A camera gimbal hangs under a small drone on four soft rubber dampers. This part joins the dampers to the drone. Positions count from its centre.

- Drone side: two M3 screws, symmetrical about the centre, 35 to 44 mm apart depending on the drone. They lie fore-and-aft on some drones and across on others, while the gimbal always faces forward.
- Dampers: four, on a 65 mm square. Each has a 9 mm neck with a groove for 2 mm of plate, between a 14.5 mm flange and a 13 mm shoulder. They are pushed in by hand and must not be cut.
- Load: each damper pulls up to 9 N square to the plate in a hard landing.
- Every gram counts against flight time.
- Outdoor use in dry weather.
- 15,000 a year.

The damper's groove sets the thickness at 2 mm. A flat aluminium blank does the rest, and at 15,000 a year one stamping stroke is the cheapest way to make it.

Four 14.5 mm eyes with 9 mm holes back the damper flanges fully. They lie on a square, so the plate can be turned a quarter to suit either screw direction. A 10 mm rib across the middle carries two slots, 3.4 × 8.5 mm, which take M3 screws 34.4 to 44.6 mm apart.

Two windows, 51 × 15.5 mm, remove about 8 g. They leave strips 3.5 mm wide at their ends, the weakest place: 9 N × 22 mm on 3.5 × 2 mm gives about 85 MPa, against a yield of about 270 MPa.

Tumbling takes the sharp edge off the eyes so that they don't cut the rubber. Anodising protects the surface.

The model, in CadQuery:

```python
"""Drone plate."""

from math import atan2, cos, degrees, radians, sin
import cadquery as cq

DAMPER_PITCH = 65
PLATE_T = 2
EYE_D = 14.5
EYE_HOLE = 9
WAIST = 27.5  # from the middle to a hollow side
WINDOW_W = 15.5
WINDOW_Y = 12.75
DRONE_WINDOW_L = 51
MOUNT_SLOT_W, MOUNT_SLOT_FROM, MOUNT_SLOT_TO = 3.4, 15.5, 24  # one at each end of the rib, for M3 screws 35 to 44 apart


def polar(radius, angle):
    return radius * cos(radians(angle)), radius * sin(radians(angle))


def square_corners(side):
    return [(x * side / 2, y * side / 2) for x, y in ((-1, -1), (1, -1), (1, 1), (-1, 1))]


EYES = square_corners(DAMPER_PITCH)
MOUNT_SLOTS = [(-MOUNT_SLOT_TO, -MOUNT_SLOT_FROM), (MOUNT_SLOT_FROM, MOUNT_SLOT_TO)]


def plate_outline():
    """Four eyes joined by hollow sides."""
    half, eye = DAMPER_PITCH / 2, EYE_D / 2
    side_r = (half**2 + (half - WAIST) ** 2 - eye**2) / (2 * (eye + half - WAIST))
    lean = degrees(atan2(WAIST + side_r - half, half))
    touch = cq.Vector(half, half) + cq.Vector(*polar(eye, lean - 90))
    back, tip = (touch.y, touch.x), cq.Vector(half, half) + cq.Vector(*polar(eye, 45))
    outline = cq.Workplane("XY").moveTo(touch.x, -touch.y)
    for c, s in ((1, 0), (0, 1), (-1, 0), (0, -1)):  # cosine and sine of each quarter turn
        waist, start, top, end = [
            (x * c - y * s, x * s + y * c)
            for x, y in ((WAIST, 0), (touch.x, touch.y), (tip.x, tip.y), back)
        ]
        outline = outline.threePointArc(waist, start).threePointArc(top, end)
    return outline.close()


# Its eyes lie on a square, so it is buttoned in with the rib along or across the drone.
result = (
    plate_outline()
    .pushPoints(EYES)
    .circle(EYE_HOLE / 2)
    .pushPoints([(0, -WINDOW_Y), (0, WINDOW_Y)])
    .slot2D(DRONE_WINDOW_L, WINDOW_W)
    .pushPoints([((start + end) / 2, 0) for start, end in MOUNT_SLOTS])
    .slot2D(MOUNT_SLOT_TO - MOUNT_SLOT_FROM, MOUNT_SLOT_W)
    .extrude(PLATE_T)
)
```
